Holds a 60 mm servo motor inside a robot's elbow, behind a hatch, and lets its belt be tensioned. Datum: the lower tension screw and the floor of the guide. x runs along the motor's shaft, z toward the driven pulley.

- Guide in the housing: walls at x ±18.03, z -13 to 30, where the opening under the hatch begins; M5 threads at z 0 and 21.
- Motor plate: 10 mm thick, faces at x -53 (motor side) and -63, z 33 to 93. Its edge stands 2 mm above the guide's floor, with M5 threads at x -58, z 46.7 and 78.7.
- Belt: pulls 120 N toward +z at x -78, 34 mm below the guide's floor.
- Travel: 1.5 mm each way along z.
- The shaft must stay parallel to the driven one within 0.15 degrees.
- Hatch: 11.3 mm above the guide's floor.
- Hands must reach belt and plugs past it. 300 a year.

The belt pulls 78 mm to one side of the guide, which tries to twist the bridge with 120 N × 0.078 m = 9.4 N m. Screws in slots alone could let it creep, so the guide's walls have to keep it straight.

I mill it from 6061-T6 as a flat cranked arm, 8 mm thick. The foot is 36 mm wide, so it has 0.06 mm of play. Over about 33 mm of straight edge that allows 0.1 degrees. Two slots give the travel.

The motor plate's edge stands in a groove 2 mm deep and 10.15 wide. The fitter pushes it against the motor-side wall before tightening, so the 0.15 mm of play doesn't tilt the shaft. Groove and foot edges are cut in the same set-up.

Bending across the slotted foot is about 14 MPa. With low button heads the bridge stays 0.5 mm under the hatch, and its narrow outline leaves the belt and plugs open to the hand.

The model, in build123d:

```python
"""Roll motor bridge. Carries the J4 motor, and leaves belt and plugs open to the hand; it slides on two slots to tension the belt.
Its foot runs between the walls of its guide, and the plate is set against the groove's wall on the motor's side before it is screwed down,
so the motor's shaft stays within 0.15 degrees of J4, the driven one.
The program counts from the elbow's axis, J3: the brief's datum lies at x -97, y 38, z 46, and the hatch lies toward +y."""

import math
from typing import NamedTuple
from build123d import *

ROLL_OFFSET = 220                         # J3 to the J4 line
STOCK = 2.5                               # on cast faces that are machined
LEAD_IN = 0.6
PITCH = {3: 0.5, 4: 0.7, 5: 0.8, 6: 1, 8: 1.25, 10: 1.5, 12: 1.5, 14: 2, 16: 1.5, 25: 1.5, 32: 1.5}
CLEAR = {3: 3.4, 4: 4.5, 5: 5.5, 6: 6.6, 8: 9, 10: 11, 14: 15.5}
ROLL_CENTRES = 111.4


def polar(r, angle, at=(0, 0)):
    return (at[0] + r * math.cos(math.radians(angle)), at[1] + r * math.sin(math.radians(angle)))


def disc(d, at=(0, 0)):
    return Face(Wire.make_circle(d / 2, Plane(origin=(*at, 0))))


def wrap(circles, grow=0):
    """The outline of a band laid anticlockwise round circles (u, v, r); a negative r is a hollow corner."""
    circles = [(Vector(u, v), r + grow) for u, v, r in circles]
    normals = [math.degrees(math.atan2((b - a).Y, (b - a).X) - math.acos((ra - rb) / (b - a).length))
               for (a, ra), (b, rb) in zip(circles, circles[1:] + circles[:1])]
    edges = []
    for k, (centre, r) in enumerate(circles):
        came, goes = normals[k - 1], normals[k]
        sweep = (goes - came) % 360 if r > 0 else -((came - goes) % 360)
        if r:
            edges.append(Edge.make_three_point_arc(*(centre + polar(r, came + sweep * t) for t in (0, 0.5, 1))))
        ahead, r_ahead = circles[(k + 1) % len(circles)]
        edges.append(Edge.make_line(centre + polar(r, goes), ahead + polar(r_ahead, goes)))
    return Face(Wire(edges))


def shape(corners):
    """A polygon, anticlockwise, through corners (u, v) or (u, v, radius)."""
    circles = []
    for k, corner in enumerate(corners):
        before, here, after = (Vector(corners[i % len(corners)][:2]) for i in (k - 1, k, k + 1))
        a, b, r = (before - here).normalized(), (after - here).normalized(), sum(corner[2:])
        centre = here + (a + b).normalized() * (r / math.sin(math.radians(a.get_angle(b)) / 2))
        circles.append((centre.X, centre.Y, r if b.cross(a).Z > 0 else -r))
    return wrap(circles)


def rect(u0, u1, v0, v1, r=0):
    return shape([(u0, v0, r), (u1, v0, r), (u1, v1, r), (u0, v1, r)])


def slot(a, b, wide):
    return wrap([(*a, wide / 2), (*b, wide / 2)])


SKETCH = {"X": Plane.YZ, "Y": Plane.XZ, "Z": Plane.XY}
AXIS = {"X": Vector(1, 0, 0), "Y": Vector(0, 1, 0), "Z": Vector(0, 0, 1)}
CUT = Mode.SUBTRACT


def sign(side):
    return 1 if side[0] == "+" else -1


def point(axis, level, at=(0, 0)):
    return SKETCH[axis].from_local_coords(at) + AXIS[axis] * level


def seat(side, level, at=(0, 0), turn=0):
    """A place on a face: z points out of that side."""
    plane = Plane(point(side[1], level, at), x_dir=SKETCH[side[1]].x_dir, z_dir=AXIS[side[1]] * sign(side))
    return plane.location * Rot(0, 0, turn)


def prism(outline, axis, start, end, mode=Mode.ADD):
    """Extrudes a sketch between two levels."""
    sketch = Pos(AXIS[axis] * min(start, end)) * (SKETCH[axis] * outline)
    extrude(sketch, abs(end - start), dir=AXIS[axis], mode=mode)


class Pocket(NamedTuple):
    """A pocket whose floor lies at that level."""
    name: str
    side: str
    level: float
    outline: Face
    depth: float = STOCK


class Bore(NamedTuple):
    """A round pocket whose floor lies at that level. cored: the hole that is there before; lead: the level of its chamfered mouth;
    in_line: it is finished from the other side, together with the seat that it lines up with."""
    name: str
    side: str
    level: float
    d: float
    depth: float
    at: tuple = (0, 0)
    cored: float = 0
    lead: float = None
    in_line: bool = False


class Holes(NamedTuple):
    """Holes that start at that level: "drill", "ream", "tap" (blind), "tap through" or "counterbore".
    point: the angle of the drill's cone, where that is their floor."""
    name: str
    side: str
    level: float
    spots: list
    d: float
    depth: float
    kind: str = "drill"
    frame: Location = Location()
    point: float = 180

    def places(self, grip=0):
        """Where screws sit that clamp a piece of that thickness on these holes."""
        return [self.frame * seat(self.side, self.level + sign(self.side) * grip, spot) for spot in self.spots]


class Port(NamedTuple):
    """A hole square through a slanted wall, drilled or tapped."""
    mouth: Plane
    d: float
    depth: float
    tapped: bool = False


def hole_profile(holes):
    r, deep, cone = holes.d / 2, holes.depth, math.tan(math.radians(20))
    if holes.kind != "tap":
        return [(0, -deep - r * math.tan(math.radians(90 - holes.point / 2))), (r, -deep), (r, 0), (0, 0)]
    core, drilled = r - PITCH[holes.d] / 2, deep + 2 * PITCH[holes.d]
    return [(0, -drilled - core * cone), (core, -drilled), (core, -deep), (r, -deep), (r, 0), (0, 0)]


def machine(*features):
    """Cuts milled and drilled features into the piece that is being built."""
    for f in features:
        if isinstance(f, Port):
            add(f.mouth * Pos(0, 0, -f.depth) * Solid.make_cylinder(f.d / 2, f.depth + 2), mode=CUT)
            continue
        out = sign(f.side)
        if isinstance(f, Holes):
            tool = Solid.revolve(Plane.XZ * shape(hole_profile(f)), 360, Axis.Z)
            add([place * tool for place in f.places()], mode=CUT)
        elif isinstance(f, Bore):
            prism(disc(f.d, f.at), f.side[1], f.level, f.level + out * f.depth, CUT)
            if f.lead is not None:
                cone = Solid.make_cone(f.d / 2 - LEAD_IN, f.d / 2 + LEAD_IN, 2 * LEAD_IN)
                add(seat(f.side, f.lead - out * 2 * LEAD_IN, f.at) * cone, mode=CUT)
        else:
            prism(f.outline, f.side[1], f.level, f.level + out * (f.depth + 1), CUT)


ROLL_MOTOR_X, ROLL_MOTOR_Y, ROLL_PLATE = -150, 4, 10
ROLL_MOTOR_Z = ROLL_OFFSET - math.sqrt(ROLL_CENTRES ** 2 - ROLL_MOTOR_Y ** 2)
BRIDGE_SEAT = 38
BRIDGE_THICK = 8
BRIDGE_FOOT = (-115, -79, 37)
bridge_holes = Holes("tension screws", "+Y", BRIDGE_SEAT, [(sum(BRIDGE_FOOT[:2]) / 2, z) for z in (46, 67)], 5, 9.5, "tap")
PLATE_SLIDE = 1.5                          # travel each way that tensions a belt


class Block(NamedTuple):
    """A small piece milled from bar: an outline square to that axis between two levels, and what is cut into it."""
    outline: Face
    axis: str
    low: float
    high: float
    cuts: list


def sliding_slots(side, level, spots, way, d, thick):
    """Slots through a plate, along which it slides to tension a belt."""
    return [Pocket("slot", side, level - sign(side) * (thick + 0.5), slot(polar(-PLATE_SLIDE, way, spot), polar(PLATE_SLIDE, way, spot), CLEAR[d]),
                   thick + 0.5) for spot in spots]


BRIDGE_GROOVE, GROOVE_PLAY, BRIDGE_TOP, ROLL_PLATE_SCREWS = 2, 0.15, BRIDGE_SEAT + BRIDGE_THICK, (-16, 16)
bridge_screw_holes = Holes("plate screws", "+Y", BRIDGE_TOP, [(ROLL_MOTOR_X - ROLL_PLATE / 2, ROLL_MOTOR_Z + v) for v in ROLL_PLATE_SCREWS],
                           CLEAR[5], BRIDGE_THICK)
roll_bridge = Block(shape([(BRIDGE_FOOT[0], BRIDGE_FOOT[2], 6), (*BRIDGE_FOOT[1:], 6), (BRIDGE_FOOT[1], 90, 8), (-128, 132, 8), (-163, 132, 2),
                           (-163, 87, 2), (BRIDGE_FOOT[0], 87, 9)]), "Y", BRIDGE_SEAT, BRIDGE_TOP, [
    Pocket("groove for the motor plate", "-Y", BRIDGE_SEAT + BRIDGE_GROOVE,
           rect(ROLL_MOTOR_X - ROLL_PLATE - GROOVE_PLAY, ROLL_MOTOR_X, 80, 139, 4.5), BRIDGE_GROOVE),
    bridge_screw_holes, *sliding_slots("+Y", BRIDGE_TOP, bridge_holes.spots, 90, 5, BRIDGE_THICK)])
block = roll_bridge

with BuildPart() as piece:
    prism(block.outline, block.axis, block.low, block.high)
    machine(*block.cuts)

result = piece.part
```
